- Links the front of a thigh cuff to a cable reel at the side, on a prosthetic socket.
- Datum: hinge axis at mid-height, parallel to the limb. A 3 mm pin runs through it; the front piece's eyes leave 20 mm free in the middle. The hinge lies 9.8 mm under the cuff's face, behind the middle of a soft band 8 mm wide. At the band the front piece ends 48 mm high and 13 mm thick, with its face turned 10° round from the front. Swing: 10° out, 20° in.
- Reel housing: centre 53 mm sideways, 32 mm back and 6.5 mm down, facing 52° round from the front and tilted by 6°. It is 45 mm long and 48 to 50 mm high.
- The housing's back is 10.5 mm under its face, with a round spigot 30.6 × 2.5 mm. Above and below the reel, pockets 5.5 mm deep open toward the wing; they lie 14 mm apart, between a rim of 1.5 mm and the reel's ring, 33 mm across, and run as far as its centre. At the two near screws a boss 7 mm across comes 1.5 mm down into them.
- Four M3 screws; from the reel's centre, away from the hinge: −18.5, ±18.5 and 13.5, ±17.5 mm.
- Toward the limb a 6 mm foam pad covers the piece, on hook and loop tape.
- Load: 86 N of cable pull at the housing's far end.
- 40 a year; sweat.

The cable's 86 N run through this piece to the hinge, and it has to bend round the thigh on the way. I make it a curved box 13 mm thick, flush with cuff and reel, sintered in PA12 because the other side's wing is its mirror image and each would need a mould.

At the hinge one eye, 19.4 mm long, fills the free middle. Its walls of 1.55 mm see 86 / (2 × 1.55 × 19.4) = 1.4 MPa.

At the reel a 2.5 mm plate runs on under the housing, with a round opening for the spigot and countersinks for the four screws. A plate alone would bend at the seam, so two arms, 8 mm thick with the plate, reach into the housing's pockets, where the near screws hold them.

Between these ends the wing is hollow and open toward the limb. It keeps a 2 mm skin and two ribs of 1.6 mm that lead the pull from the eye to the reel.

The model, in build123d:

```python
"""Upper left wing.

The origin is the middle of the cuff's face, with y outward and z up the limb; the hinge's axis is at x = -24.7, y = -12.1.
"""

import functools
import math
from types import SimpleNamespace as Sizes
from build123d import *

EDGE_R = 1
FRONT_STAY_Y = 27
FRONT_STAY_THIN = 6.5
FRONT_BEND_Z, FRONT_BENDS, FRONT_BEND_SPAN = 81, (5.5, 8.2), 116
REAR_STAY_FACE = 25.5
REAR_STAY_Y = 23
THICK = 13
GAP_ANGLE = 10
FLAT_LEAD = 3
UPPER = Sizes(along=58, high=24, half=22.5, sag=1.8, band=8, seam=(63, -25), droop=4, angle=52, skew=6,
              inner=24, outer=21, highs=(24, 25), corner=10, knob=-3, pad=(8.5, 7), boss=None, groove=None,
              screws=[(x, s * y) for x, y in ((-18.5, 18.5), (13.5, 17.5)) for s in (1, -1)], heights=(-10, 25),
              wound=[(1, 0)], anchors=[], stay=FRONT_STAY_THIN, sunk=0, back=14.5, pin=-11, tenon=(7, 0),
              springs=[(4.2, -6.6), (3.2, -0.8)], keeper_screw=6, hollow=7.6, rib=1.6)
BLOCK_SEAM = 0.5
TENON_TOP, TENON_PLAY, TENON_FILLET = -5, 0.3, 1.5
WING_WALL, WING_ROOT, WING_RIB_Z = 2.5, 4, 6.5  # a wing is hollow from so far past its band, but for two ribs
HINGE_DEPTH, HINGE_R, HINGE_L, HINGE_MIDDLE, HINGE_PLAY, HINGE_PIN = 9.8, 3.2, 40, 19.4, 0.3, (3, 0.3)  # behind a band
PANEL = Sizes(along=240, toe=21, outer=25, top=43, bottom=-47, shoulder=-31, waist=-41, foot=16, corner=16, knob=55,
              screws=[(s * x, y) for x, y in ((13, 33.5), (12.5, -17.5)) for s in (1, -1)])
PLATE_T = 2.5
WALL = 2
BLOCK_RIM = 1.5
RING_D = 33
SPIGOT_D = 30.6
BOSS_D = 7
BOSS_H = 4
M3_CLEAR = 3.4
M3_HEAD = 6.72
PLAY = 0.2
CUT, KEEP = Mode.SUBTRACT, Mode.INTERSECT
STANDING = (Align.CENTER, Align.CENTER, Align.MIN)
FAR = 300
RIGHT = 1
OVER = Rot(180, 0, 0)


def sin(degrees):
    return math.sin(math.radians(degrees))


def cos(degrees):
    return math.cos(math.radians(degrees))


def outline(corners, plane=Plane.XY):
    """A polygon through (x, y) or (x, y, radius)."""
    with BuildSketch(plane) as sketch:
        Polygon(*[corner[:2] for corner in corners], align=None)
        for x, y, radius in (corner for corner in corners if len(corner) > 2 and corner[2]):
            fillet(sketch.vertices().sort_by_distance((x, y, 0))[0], radius)
    return sketch.sketch


def both_sides(corners):
    """The right half of an outline, and its mirror image."""
    return [*corners, *[(-x, *rest) for x, *rest in reversed(corners)]]


def oblong(width, length, radius, plane=Plane.XY):
    with BuildSketch(plane) as sketch:
        RectangleRounded(width, length, radius)
    return sketch.sketch


def slab(sketch, low, high, mode=Mode.ADD):
    """Extrudes a sketch that lies in XY from one height to another."""
    extrude(Pos(0, 0, low) * sketch, high - low, dir=(0, 0, 1), mode=mode)


def through(sketch, mode):
    extrude(sketch, FAR, both=True, mode=mode)


def block(xs, ys, zs, mode=Mode.ADD):
    with Locations((sum(xs) / 2, sum(ys) / 2, sum(zs) / 2)):
        Box(abs(xs[1] - xs[0]), abs(ys[1] - ys[0]), abs(zs[1] - zs[0]), mode=mode)


def rod(diameter, low, high, mode=Mode.ADD):
    with Locations((0, 0, low)):
        Cylinder(diameter / 2, high - low, align=STANDING, mode=mode)


def countersink(depth, above=0.5, head=M3_HEAD, clear=M3_CLEAR):
    """Seat and clearance hole for an ISO 10642 screw whose head ends at z = 0."""
    with Locations((0, 0, (clear - head) / 2)):
        Cone(clear / 2, head / 2 + above, (head - clear) / 2 + above, align=STANDING, mode=CUT)
    rod(clear, -depth, 0, CUT)


def corner_edges(sheet, thickness):
    return sheet.edges().filter_by(GeomType.LINE).filter_by(lambda edge: abs(edge.length - thickness) < 0.1 * thickness)


def pad_section(centre, radius, thickness, start, end, run=0):
    """A curved sheet seen along the limb, from one angle off y to another, with a straight run at its end."""
    def at(r, angle, on=0):
        return centre[0] + r * sin(angle) + on * cos(angle), centre[1] + r * cos(angle) - on * sin(angle)

    with BuildSketch() as section:
        with BuildLine():
            for r in (radius, radius - thickness):
                ThreePointArc(at(r, start), at(r, (start + end) / 2), at(r, end))
                if run:
                    Line(at(r, end), at(r, end, run))
            Line(at(radius, start), at(radius - thickness, start))
            Line(at(radius, end, run), at(radius - thickness, end, run))
        make_face()
    return section.sketch


FIRST_BEND = Pos(0, FRONT_STAY_Y, FRONT_BEND_Z) * Rot(-FRONT_BENDS[0], 0, 0)  # on the outer face
SECOND_BEND = FIRST_BEND * Pos(0, 0, FRONT_BEND_SPAN) * Rot(-FRONT_BENDS[1], 0, 0)
UPPER.on_stay = SECOND_BEND * Pos(0, 0, UPPER.along)
PANEL.on_stay, NOSE_FACE = Pos(0, REAR_STAY_Y, PANEL.along), REAR_STAY_FACE - REAR_STAY_Y
HOUSING_BACK, HOUSING_FACE = PLATE_T - THICK, -PLATE_T


def block_corners(cuff):
    return [(-cuff.inner, -cuff.highs[0]), (cuff.outer, -cuff.highs[1], cuff.corner), (cuff.outer, cuff.highs[1], cuff.corner),
            (-cuff.inner, cuff.highs[0])]


def panel_corners():
    return both_sides([(PANEL.foot, PANEL.bottom, 1.5), (PANEL.foot, PANEL.waist, 8), (PANEL.outer, PANEL.shoulder, 14),
                       (PANEL.outer, PANEL.top, PANEL.corner)])


def is_panel(sizes):
    return hasattr(sizes, "toe")


def edge_of(sizes):
    return outline(panel_corners() if is_panel(sizes) else block_corners(sizes))


def milled(rooms):
    """As a cutter of 4 mm leaves them."""
    cores = [offset(room, -2.05, mode=Mode.PRIVATE).faces() for room in rooms.faces() if room.area > 60]
    return Sketch([offset(core, 2.05, mode=Mode.PRIVATE).faces()[0] for found in cores for core in found])


def mortises(cuff):
    """In a block's back, between its rim and its ring; they open toward the wing."""
    inner, end = cuff.tenon
    with BuildSketch() as rooms:
        add(offset(edge_of(cuff), -BLOCK_RIM, mode=Mode.PRIVATE))
        with Locations((-cuff.inner - BLOCK_RIM, 0)):
            Rectangle(3 * WING_WALL, 2 * (cuff.highs[0] - BLOCK_RIM - TENON_PLAY))
        with Locations((FAR / 2 + end, 0)):
            Rectangle(FAR, FAR, mode=CUT)
        Rectangle(FAR, 2 * inner, mode=CUT)
        Circle(RING_D / 2, mode=CUT)
    return milled(rooms.sketch)


def dial_screws(sizes):
    return [Pos(x, y, -THICK) * OVER for x, y in sizes.screws]


def dial_base(sizes):
    with BuildPart() as base:
        slab(edge_of(sizes), -THICK, HOUSING_BACK)
        rod(SPIGOT_D + 2 * PLAY, -THICK, 0, CUT)
        with Locations(*dial_screws(sizes)):
            countersink(PLATE_T)
    return base.part


def hinge_place(cuff, side):
    """The middle of a flex band at the cuff's face: x across the gap toward the wing, z outward."""
    across, out = Vector(side * cos(GAP_ANGLE), -sin(GAP_ANGLE)), Vector(side * sin(GAP_ANGLE), cos(GAP_ANGLE))
    return Plane(Vector(side * cuff.half, -cuff.sag) + across * cuff.band / 2, across, out).location


def block_place(cuff, side):
    """The dial at the face of its block: x toward the block's end."""
    along, out = Vector(side * cos(cuff.angle), -sin(cuff.angle)), Vector(side * sin(cuff.angle), cos(cuff.angle))
    along = along * cos(cuff.skew) - Vector(0, 0, sin(cuff.skew))
    return Plane(Vector(side * cuff.seam[0], cuff.seam[1], -cuff.droop) + along * cuff.inner, along, out).location


def spot(place, x=0, y=0, z=0):
    return (place * Pos(x, y, z)).position


HINGE_AXIS = Pos(0, 0, -HINGE_DEPTH) * Rot(-90, 0, 0)  # z runs along the pin


def knuckle(reach, top, ends, bore):
    """One eye of the hinge behind a band, with its leaf."""
    with BuildPart() as eye:
        block((0, reach), ends, (-THICK, top))
        with Locations(HINGE_AXIS):
            rod(2 * HINGE_R, *ends)
            rod(bore, *ends, CUT)
    return eye.part


def cut_hinge_room():
    with Locations(HINGE_AXIS):
        rod(2 * (HINGE_R + HINGE_PLAY), -HINGE_L / 2 - HINGE_PLAY, HINGE_L / 2 + HINGE_PLAY, CUT)


def wing_arc(cuff, depth):
    """Centre, radius and starting angle of a right wing's curve at this depth; it runs into the flat of the block."""
    along, out = Vector(cos(cuff.angle), -sin(cuff.angle)), Vector(sin(cuff.angle), cos(cuff.angle))
    start = spot(hinge_place(cuff, RIGHT), cuff.band / 2, 0, -depth)
    end = Vector(cuff.seam) - along * FLAT_LEAD - out * depth
    radius = (start - end).length ** 2 / (2 * (end - start).dot(out))
    centre = end - out * radius
    return centre, radius, math.degrees(math.atan2(start.X - centre.X, start.Y - centre.Y))


def wing_face(cuff, depth, angle):
    centre, radius, _ = wing_arc(cuff, depth)
    return centre + Vector(sin(angle), cos(angle)) * radius


def wedge(near, far, out):
    """All that lies between an upper and a lower edge, each through two points, seen along out."""
    plane = Plane(near[0], (out.Y, -out.X, 0), out)
    flat = [[plane.to_local_coords(point) for point in pair] for pair in zip(near, far)]
    return outline([(p.X, p.Y) for (a, b), steps in zip(flat, ((-0.4, 1.4), (1.4, -0.4))) for p in (a + (b - a) * step for step in steps)],
                   plane)


def wing_edges(cuff, raised=0, lowered=0):
    """What lies between a wing's upper and lower edges, with the lower one raised and the upper one lowered."""
    hinge, dial = hinge_place(cuff, RIGHT), block_place(cuff, RIGHT)
    root = [spot(hinge, cuff.band / 2, y) for y in (cuff.high - raised, lowered - cuff.high)]
    seam = [spot(dial, -cuff.inner, y) for y in (cuff.highs[0] - raised, lowered - cuff.highs[0])]
    return wedge(root, seam, Vector(sin(cuff.angle), cos(cuff.angle)))


def wing_groove(cuff):
    """A shallow channel along the lower edge."""
    front, back, deep, margin = cuff.groove
    angles = (wing_arc(cuff, front)[2] + margin, (wing_arc(cuff, 0)[2] + cuff.angle) / 2, cuff.angle - 1)
    with BuildPart() as groove:
        with BuildSketch():
            with BuildLine() as path:
                ThreePointArc(*[wing_face(cuff, (front + back) / 2, angle) for angle in angles])
            SlotArc(path.wire(), back - front)
        extrude(amount=-2 * cuff.high)
        through(wing_edges(cuff, deep), CUT)
    return groove.part


def wing_hollow(cuff):
    """It is open toward the limb, and leaves an even skin and two ribs, which take the pull of the hinge's knuckle."""
    centre, radius, start = wing_arc(cuff, 0)
    start += math.degrees(WING_ROOT / radius)
    with BuildPart() as hollow:
        extrude(pad_section((centre.X, centre.Y), radius - WALL, THICK, start, cuff.angle, 2 * FLAT_LEAD), 2 * cuff.high, both=True)
        through(wing_edges(cuff, WALL + (cuff.groove[2] if cuff.groove else 0), WALL), KEEP)
        with Locations(block_place(cuff, RIGHT)):
            block((-cuff.inner - BLOCK_SEAM - WING_WALL, FAR), (-FAR, FAR), (-2 * THICK, THICK), CUT)
        with Locations((0, 0, -WING_RIB_Z), (0, 0, WING_RIB_Z)):
            Box(FAR, FAR, cuff.rib, mode=CUT)
        fillet(corner_edges(hollow, THICK).sort_by(Axis.X)[:6], WALL)
    return hollow.part


def tenon(cuff):
    """The arms fill the block's mortises, and dip to a fillet at their root."""
    seam, root, dip = -cuff.inner - BLOCK_SEAM, -cuff.inner - WING_WALL, TENON_TOP - 2 * TENON_PLAY
    seat = HOUSING_FACE - BOSS_H - PLAY
    side = [(root, -THICK), (FAR, -THICK), (FAR, TENON_TOP), (seam + 3, TENON_TOP), (seam + 2, dip), (seam, dip, TENON_FILLET),
            (seam, HOUSING_FACE), (root, HOUSING_FACE)]
    with BuildPart() as arms:
        for room in mortises(cuff).faces():
            slab(offset(room, -TENON_PLAY, mode=Mode.PRIVATE), HOUSING_BACK, 0)
        through(outline(side, Plane.XZ), KEEP)
        with Locations(*cuff.screws):
            rod(M3_CLEAR, -THICK, 0, CUT)
            rod(BOSS_D + 2 * PLAY, seat, 0, CUT)
        for x, y in cuff.screws:  # the seats open outward, where no wall would be left
            block((x - BOSS_D / 2 + 1, x + BOSS_D / 2 - 1), (y, 2 * y), (seat, 0), CUT)
    return arms.part


def wing(cuff):
    hinge, dial = hinge_place(cuff, RIGHT), block_place(cuff, RIGHT)
    run = Vector(cos(cuff.angle), -sin(cuff.angle)) * 3 * FLAT_LEAD
    middle = (wing_arc(cuff, 0)[2] + cuff.angle) / 2
    with BuildPart() as segment:
        with BuildSketch():
            with BuildLine():
                arcs = [ThreePointArc(*[wing_face(cuff, depth, angle) for angle in (wing_arc(cuff, depth)[2], middle, cuff.angle)])
                        for depth in (0, THICK)]
                Line(arcs[0] @ 0, arcs[1] @ 0)
                Polyline(arcs[0] @ 1, arcs[0] @ 1 + run, arcs[1] @ 1 + run, arcs[1] @ 1)
            make_face()
        extrude(amount=2 * cuff.high, both=True)
        through(wing_edges(cuff), KEEP)
        with Locations(dial):
            block((-cuff.inner - BLOCK_SEAM, FAR), (-FAR, FAR), (-2 * THICK, THICK), CUT)
        face = wing_face(cuff, 0, middle)
        rims = segment.edges().filter_by(GeomType.ELLIPSE).sort_by_distance(face + Vector(sin(middle), cos(middle)) * FAR)[:2]
        fillet(rims, EDGE_R)
        with Locations(dial):
            add(dial_base(cuff))
            add(tenon(cuff))
            block((-cuff.inner - 2 * BLOCK_SEAM, -cuff.inner), (0.5 - cuff.highs[0], cuff.highs[0] - 0.5), (-THICK, HOUSING_BACK))
        centre = Plane(face - Vector(0, 0, cuff.droop / 2), (cos(middle), -sin(middle), 0), (sin(middle), cos(middle), 0))
        if cuff.boss:
            width, length, corner, height = cuff.boss
            extrude(oblong(width, length, corner, centre.offset(-WING_WALL)), WING_WALL + height)
            fillet(segment.faces().filter_by(GeomType.PLANE).sort_by_distance(centre.offset(height).origin)[0].edges(), EDGE_R)
        if cuff.groove:
            add(wing_groove(cuff), mode=CUT)
        add(wing_hollow(cuff), mode=CUT)
        with Locations(hinge):
            cut_hinge_room()
            add(knuckle(cuff.band / 2 + 2, HINGE_R - HINGE_DEPTH, (-HINGE_MIDDLE / 2, HINGE_MIDDLE / 2), HINGE_PIN[0] + HINGE_PLAY))
    return segment.part


@functools.cache
def make_upper_right_wing():
    return wing(UPPER)


piece = make_upper_right_wing()

with BuildPart() as other:
    add(mirror(piece, Plane.YZ, mode=Mode.PRIVATE))

result = other.part
```
